- Shades a large magnifying lens from the sun when the lamp isn't used. Opened, it must stay at any angle up to at least 110°.
- Datum: hinge axis, a 3 mm pin; x points away from the lens. The head's top face is 5.5 mm above the axis.
- The lens window runs from x = -12 to -138 and is 96 mm wide. A bevel round it adds 5.5 mm on each side at the top face.
- The pin's eyes have inner faces 31.1 mm apart. On each side a rubber ring of 2 mm cord goes between eye and lid, and should be squeezed to about 1.55 mm.
- The hinge lies in a well whose back wall is 14.4 mm behind the axis.
- One finger opens it. It gets knocked when open.
- 20,000 a year.

A knocked lid should be tough, so it is moulded in polycarbonate, 2 mm thick. A smoky tint dims the sun's light; a test in full sun has to settle how dark it must be.

The plate is about 117 mm wide and rests on the head's face beyond the bevel. A low dome, 6 mm high, stiffens the thin sheet. At the front a lip runs out by up to 6 mm over the end of the window. It rises at 25 degrees, so a fingertip gets under it.

The hinge knuckle is 28 mm wide: 31.1 - 2 x 1.55 leaves just the squeeze the rings need. Their friction holds the lid, whose weight turns it with only about 36.5 g x 68 mm = 24 N mm. The knuckle is 7 mm across with a 3.2 mm bore. A neck joins it to the plate and meets the well's back wall at 122 degrees, which stops the lid.

CAD program (CadQuery, mm):

```python
"""Lid."""

from math import radians, tan
import cadquery as cq

KNUCKLE_W = 28
KNUCKLE_R = 3.5
LID_PLAN, LID_Z, LID_T, LID_NECK, LID_LIP, LIP_RISE = [(-11.4, 0), (-18, 58), (-77, 56), (-137, 41)], 5.5, 2, 3.8, 6, 25
DOME_X, DOME = -72, [(54, 45, 0), (50, 41, 2.5), (43, 35, 4.5), (30, 24, 6)]
LID_BORE = 3.2


def mirrored(half):
    """The corners of a whole outline, from those above the x axis."""
    return [*half, *[(x, -y) for x, y in half[::-1] if y]]


def lid_dome(wall):
    sections = [
        cq.Workplane("XY", origin=(DOME_X, 0, LID_Z + LID_T + z - wall)).ellipse(a - wall / 3, b - wall / 3).val()
        for a, b, z in [(DOME[0][0] + 3, DOME[0][1] + 3, -LID_T), *DOME]
    ]
    return cq.Workplane(obj=cq.Solid.makeLoft(sections))


front, half = LID_PLAN[-1]
top = LID_Z + LID_T

# the plate: four arcs with rounded corners, cut straight at the front
points = mirrored([*LID_PLAN, (front - 7, 0)])
lid = (
    cq.Workplane("XY", origin=(0, 0, LID_Z))
    .moveTo(*points[1])
    .threePointArc(points[2], points[3])
    .threePointArc(points[4], points[5])
    .threePointArc(points[6], points[7])
    .threePointArc(points[0], points[1])
    .close()
    .extrude(LID_T)
    .edges("|Z")
    .fillet(2)
)
lid = lid.cut(cq.Workplane("XY", origin=(front - 9, 0, top)).box(20, 2 * half + 20, 10))

lid = lid.union(lid_dome(0)).cut(lid_dome(LID_T))

# the pip in the dome's middle
pip_h = 0.6
pip = cq.Solid.makeCone(
    2.5 / 2 + pip_h * tan(radians(30)), 2.5 / 2, pip_h, pnt=cq.Vector(DOME_X, 0, top + DOME[-1][2] - 0.1)
)
lid = lid.union(cq.Workplane(obj=pip))

# the lip that a finger lifts
lip = (
    cq.Workplane(cq.Plane(cq.Location((front + 1, 0, LID_Z), (0, LIP_RISE, 0))))
    .moveTo(0, half - 1)
    .threePointArc((-LID_LIP, 0), (0, 1 - half))
    .close()
    .extrude(LID_T)
)
lid = lid.union(lip)

# the neck and the hinge knuckle
neck = (
    cq.Workplane("XZ")
    .polyline([
        (-17, LID_Z),
        (-KNUCKLE_R, LID_Z),
        (0.1 - KNUCKLE_R, 0),
        (-0.9, 0),
        (-1, LID_Z + LID_NECK),
        (-14, LID_Z + LID_NECK),
        (-17, top - 0.5),
    ])
    .close()
    .extrude(KNUCKLE_W / 2, both=True)
)
knuckle = cq.Workplane("XZ").circle(KNUCKLE_R).extrude(KNUCKLE_W / 2, both=True)
bore = cq.Workplane("XZ").circle(LID_BORE / 2).extrude(100, both=True)
lid = lid.union(neck).union(knuckle).cut(bore)

result = lid
```
